An overhead jib track is made of two equal side members facing each other, with a 25.4 mm slot between them below for a trolley's 12 mm plate; its four wheels are 60 mm across and run 15 to 35 mm from the centre plane. The trolley brings up to 1.8 kN, the track is held up at least every 950 mm, yokes every 580 mm keep the slot from opening, and a 63.5 mm strip closes the top. From the post's face, M12 bolts cross both members at 149 and 2,979 mm, each through a rubber stop 79 mm long and 40 mm across. Eighty members are needed a year.

The wheels need a ledge, a side wall and a roof, and a stock channel with its web upright gives all three. I use S235 channel, 76.2 mm high with 31.75 mm flanges and a 4.76 mm wall, sawn to 3,050 mm.

Inside, it is 66.7 mm high, so a 60 mm wheel turns with 6.7 mm to spare. The wheel's outer face clears the web by 4.7 mm, and its inner face stays on the flange by 2.3 mm.

In the longest bay the load gives 1.8 kN × 950 mm / 4 = 430 N m, about 16 MPa in the pair. The flange under a wheel works harder. With 450 N at 15 mm from the web, spread over 60 mm of length, it bends at about 30 MPa.

Two 13.5 mm holes at mid-height take the stop bolts. The channel runs 71 mm past the outer one. Both members are the same part, one turned over.

The part in CadQuery (millimetres):

```python
"""Track channel."""

import cadquery as cq

SHEET_5 = 4.76
CLEAR = {5: 5.5, 6: 6.6, 8: 9, 10: 11, 12: 13.5, 14: 16, 16: 17.5, 20: 22}
TRAVEL_RANGE = (-1000, 500)
REACH = 2400
TRACK_H = 76.2
TRACK_FLANGE = 31.75
TRACK_L = 3050
TROLLEY_L = 220
HOSE_TROLLEY_L = 80
HOSE_TROLLEY_XS = (-540, -1100)
ROLLER_D = 40
END_STOP_XS = (REACH + TRAVEL_RANGE[0] + HOSE_TROLLEY_XS[1] - HOSE_TROLLEY_L - ROLLER_D / 2, REACH + TRAVEL_RANGE[1] + TROLLEY_L / 2 + ROLLER_D / 2)
POST_W = 101.6
TRACK_HOLES = [(0, x - POST_W / 2) for x in END_STOP_XS]

bar = (
    cq.Workplane("XY")
    .polyline([
        (-TRACK_H / 2, 0),
        (TRACK_H / 2, 0),
        (TRACK_H / 2, TRACK_FLANGE),
        (TRACK_H / 2 - SHEET_5, TRACK_FLANGE),
        (TRACK_H / 2 - SHEET_5, SHEET_5),
        (-TRACK_H / 2 + SHEET_5, SHEET_5),
        (-TRACK_H / 2 + SHEET_5, TRACK_FLANGE),
        (-TRACK_H / 2, TRACK_FLANGE),
    ])
    .close()
    .extrude(TRACK_L)
)

holes = cq.Workplane("XZ").pushPoints(TRACK_HOLES).circle(CLEAR[12] / 2).extrude(-12)

result = bar.cut(holes)
```
